An electric screwdriver rides on a small air slide at the end of a robot arm. Your part ties the two together; we build 200 a year.

Datum: the centre of the slide table's top, x forward along the stroke. The table is 22 long and 34 wide, with two M3 threads at y ±12.5 and two 3 mm dowels, standing 4 mm proud, at (5, 10.5) and (−5, −10.5). The screwdriver's axis runs along x, 19 above the table. Its nose is a plain 16 mm cylinder. A 24 mm collar on it ends at x −8, and a vacuum fitting begins at x +12.5. The fitting's ejector sits on a swivel elbow and lies back over the nose, with its underside 38.5 above the table.

The slide pushes with 39 N, and the screwdriver's torque peaks at 0.55 N m. The bit must come back to the same place after the screwdriver has been changed. Keep it light, because the arm carries it.

The collar and the vacuum fitting leave 20.5 mm along the nose. A block 16 mm long, 34 wide and 34 high fits there, with its rear face against the collar. It is milled from 6061-T6 and tumbled.

The nose lies in a 16 mm through bore, 19 mm above the foot. One M4 thread from the top takes a set screw that clamps it. The ejector passes 4.5 mm above the block, so it is turned aside on its swivel to let the key in. Thrust and torque together ask for √(39² + (0.55 / 0.008)²) = 79 N at the bore. With a friction of 0.15 on two sides, the screw has to press with about 260 N, which is easy for M4. A split clamp would need a slot as well.

Two M3 screws pass through the full height on either side of the bore, with 2.8 mm of metal between hole and bore. Two reamed dowel holes, 4.5 mm deep and set diagonally, bring the holder back to its place; the screws' clearance holes alone would let it shift.

The part in CadQuery (millimetres):

```python
"""Driver holder."""

import math
import cadquery as cq

LEAD_IN = 0.5
CLEAR = {3: 3.4, 4: 4.5, 5: 5.5, 6: 6.6, 8: 9, 10: 11}

DOWEL_REACH = 4  # of a 3 x 8 dowel, into each of the two pieces
TOOL_PLATE = (50, 66, 10)
TOOL_ARM = (36, 6)
SLIDE = (84, 20, 20)
SLIDE_Z = TOOL_PLATE[1] / 2 + TOOL_ARM[1]
HOLDER = (16, 34, 34)
HOLDER_SCREWS = [(0, -12.5), (0, 12.5)]
HOLDER_DOWELS = [(5, 10.5), (-5, -10.5)]
DRIVER_NOSE = 16
DRIVER_Z = 78
HOLDER_AXIS = DRIVER_Z - SLIDE_Z - SLIDE[2]


def dowel_hole(size, depth):
    """The room for a dowel, from z = 0 up: a reamed bore, then the end of the drilled one."""
    r = size / 2
    core, end = r - 0.1, depth + 1
    return (
        cq.Workplane("XZ")
        .polyline([
            (0, 0), (r, 0), (r, depth), (core, depth), (core, end), (0, end + core * math.tan(math.radians(20)))
        ])
        .close()
        .revolve(360, (0, 0), (0, 1))
    )


# the block, with the seat of the driver's nose
part = (
    cq.Workplane("XY")
    .box(*HOLDER, centered=(True, True, False))
    .faces("<X")
    .workplane(origin=(0, 0, HOLDER_AXIS))
    .hole(DRIVER_NOSE)
    .faces("<X")
    .edges("%CIRCLE")
    .chamfer(LEAD_IN)
)

# the screws, and the thread of the clamping screw
part = (
    part.faces(">Z")
    .workplane(origin=(0, 0, 0))
    .pushPoints(HOLDER_SCREWS)
    .hole(CLEAR[3])
    .faces(">Z")
    .workplane(origin=(0, 0, 0))
    .hole(4, HOLDER[2] - (HOLDER_AXIS + DRIVER_NOSE / 2 - 1))
)

# the dowels
dowel = dowel_hole(3, DOWEL_REACH + 0.5)
for x, y in HOLDER_DOWELS:
    part = part.cut(dowel.translate((x, y, 0)))

result = part
```
